Job: connect a chuck's plunger to the lathe's drawbar, while staying captive in the plunger. Distances run rearward from the seat under the screw's head.
- Drawbar: internal thread M30 x 3.5, 60 mm deep.
- Retaining nut: 30.2 mm bore, 40 mm long from the seat, its edge chamfered 1 mm.
- Chamber for the head: 45 mm across, 30.3 mm long. A 25 mm passage in front of it is the only way in for a key.
- Detent: a 3.5 mm sprung ball at 33 mm, standing up to 1 mm into the nut's bore. It must hold the setting in steps under 1 mm of screw travel.
- Load: 82 kN, pull and push.
- One per chuck, 300 a year.

Full pull on an M30 x 3.5 thread is 82,000/561, about 146 MPa, which tempered 42CrMo4 carries easily. The screw is turned from bar and blackened.

The head is 44 mm across and 30 mm high, leaving 0.3 mm of end float so that it turns freely. A 0.8 mm fillet under it fits inside the nut's 1 mm chamfer. The 19 mm hexagon is 21.9 mm over its corners, so the key passes the 25 mm passage. It is broached 15 mm deep in a hole drilled 18 mm deep, which gives the chips room.

The plain shank is 29.9 mm, and 55 mm of thread follows behind the nut. Four flutes, 0.6 mm deep, lie under the ball. A quarter turn moves the screw 0.875 mm. The flutes are hardened, since the ball crosses them at every setting.

The part in build123d (millimetres):

```python
"""Draw screw. Origin: the underside of the head."""

from math import radians, tan
from build123d import *

EDGE = 1
NUT_L = 26
FLANGE_T = 14
DRAW_M = 30
DRAW_THREAD = 55
DRAW_L, SHANK_D = NUT_L + FLANGE_T + DRAW_THREAD, DRAW_M - 0.1
DRAW_HEAD_D = 44
DRAW_HEAD_H = 30
DRAW_FILLET = 0.8
TIP_CHAMFER = 2.5
HEX_AF, HEX_DEPTH, HEX_DRILL, CENTRE_DEPTH = 19, 15, 18, 4
FLUTES, FLUTE_R, FLUTE_L, FLUTE_DEPTH = 4, 3, 4, 0.6
UP = (Align.CENTER, Align.CENTER, Align.MIN)
DOWN = (Align.CENTER, Align.CENTER, Align.MAX)

with BuildPart() as screw:
    Cylinder(DRAW_HEAD_D / 2, DRAW_HEAD_H, align=UP)
    chamfer(screw.edges().filter_by(GeomType.CIRCLE), EDGE / 2)
    Cylinder(SHANK_D / 2, DRAW_L, align=DOWN)
    fillet(screw.edges().filter_by_position(Axis.Z, 0, 0).sort_by(SortBy.LENGTH)[0], DRAW_FILLET)
    with Locations((0, 0, -DRAW_L)):
        Cylinder(DRAW_M / 2, DRAW_THREAD, align=UP)
    chamfer(screw.edges().sort_by(Axis.Z)[0], TIP_CHAMFER)
    with Locations((0, 0, -DRAW_L)):  # 60 degree centre hole
        Cone(CENTRE_DEPTH * tan(radians(30)), 0, CENTRE_DEPTH, align=UP, mode=Mode.SUBTRACT)
    with BuildSketch(Plane.XY.offset(DRAW_HEAD_H)):
        RegularPolygon(HEX_AF / 2, 6, major_radius=False)
    extrude(amount=-HEX_DEPTH, mode=Mode.SUBTRACT)
    with Locations((0, 0, DRAW_HEAD_H)):
        Hole(HEX_AF / 2, HEX_DRILL)
    with Locations((0, 0, -NUT_L - FLANGE_T / 2)), PolarLocations(SHANK_D / 2 - FLUTE_DEPTH + FLUTE_R, FLUTES):
        Cylinder(FLUTE_R, FLUTE_L, mode=Mode.SUBTRACT)  # detent flutes
        with Locations((0, 0, -FLUTE_L / 2), (0, 0, FLUTE_L / 2)):
            Sphere(FLUTE_R, mode=Mode.SUBTRACT)

result = screw.part
```
